- Stiffens the rubber wiper at the end of a small linear carriage, and takes the screws' clamping load in place of the rubber.
- Datum: x from the end cap's outer face, on which this part lies; y from the rail's middle, z from the bed.
- Rail: 9 x 6.5 mm. The rubber lip round it must be free to bend.
- Rubber outline: 19.8 mm wide, z 2.3 to 9, 1.3 mm thick. It is bonded on and must cover this part's outer edges.
- Two M1.6 screws at y ±6.4, z 7.1, clamping with 94 N each. Their heads, 2.8 mm across and 0.85 mm high, should end level with the rubber within 0.05 mm.
- Spring-wire hooks lie in the cap's face at z 4.2, from y ±3.5 to ±8.5; keep their ends shut in.
- 400,000 a year, in grease and dust.

A flat part in this number is a stamping. Mild DC01 strip is stiff enough, and phosphating helps the rubber bond.

Head height decides the thickness: 1.3 − 0.85 leaves 0.45 mm, and 0.46 mm strip puts the heads 0.01 mm proud.

The shape is a U that straddles the rail. It stands back 1.15 mm from the rail's sides and top, which leaves the lip free. Only the eyes round the 1.7 mm screw holes come closer, to 0.5 mm from the line of the rail's side, so that steel lies under the whole screw head. The narrowest web there is 0.55 mm, still more than the strip's thickness, so it can be pierced cleanly.

The legs are 3.6 mm wide and cover the ends of the wire hooks. Outside, 0.65 mm is left for rubber, or 0.35 mm above the eyes. Corners are rounded to 0.4 mm.

The model, in OpenSCAD:

```openscad
// Seal core.

$fn = 96;

RAIL_W = 9;
RAIL_H = 6.5;
SCREW_Y = 6.4;
SCREW_Z = 7.1;
SCREW_HOLE_D = 1.7;
END_BOTTOM = 2.3;
END_TOP = 9;
SEAL_W = 19.8;
CORE_T = 0.46;
CORE_RIM = 0.65;
CORE_GAP = 1.15;
CORE_R = 0.4;
// more steel round each screw hole
EYE_R = 1.4;
EAR_W = 2;
EAR_H = 0.3;

module both_sides(y, z) {
    for (side = [-1, 1])
        translate([side * y, z]) children();
}

// A U that stands back from the lip, with an eye round each screw.
function core_corners() =
    let (
        inner = RAIL_W / 2 + CORE_GAP,
        outer = SEAL_W / 2 - CORE_RIM,
        low = END_BOTTOM + CORE_RIM,
        high = END_TOP - CORE_RIM,
        eye = SCREW_Y - EYE_R,
        under = SCREW_Z - EYE_R,
        half = [
            [eye, RAIL_H + CORE_GAP],
            [eye, under + inner - eye],
            [inner, under],
            [inner, low],
            [outer, low],
            [outer, high],
            [SCREW_Y + EAR_W / 2 + EAR_H, high],
            [SCREW_Y + EAR_W / 2, high + EAR_H],
            [SCREW_Y - EAR_W / 2, high + EAR_H],
            [SCREW_Y - EAR_W / 2 - EAR_H, high]
        ]
    )
    concat(half, [for (i = [len(half) - 1 : -1 : 0]) [-half[i][0], half[i][1]]]);

function unit(v) = v / norm(v);

// Arc of radius r that rounds corner p between its neighbours a and b.
function corner_arc(a, p, b, r) =
    let (
        u = unit(a - p),
        v = unit(b - p),
        angle = acos(u * v),
        centre = p + unit(u + v) * r / sin(angle / 2),
        first = p + u * r / tan(angle / 2) - centre,
        start = atan2(first[1], first[0]),
        sweep = sign(cross(v, u)) * (180 - angle),
        steps = max(2, round($fn * abs(sweep) / 360))
    )
    [for (i = [0 : steps])
        centre + r * [cos(start + sweep * i / steps), sin(start + sweep * i / steps)]];

module core_outline() {
    corners = core_corners();
    n = len(corners);
    polygon([
        for (i = [0 : n - 1])
            each corner_arc(corners[(i + n - 1) % n], corners[i], corners[(i + 1) % n], CORE_R)
    ]);
}

module core() {
    rotate([90, 0, 90])
        linear_extrude(CORE_T)
            difference() {
                core_outline();
                both_sides(SCREW_Y, SCREW_Z)
                    circle(d = SCREW_HOLE_D);
            }
}

core();
```
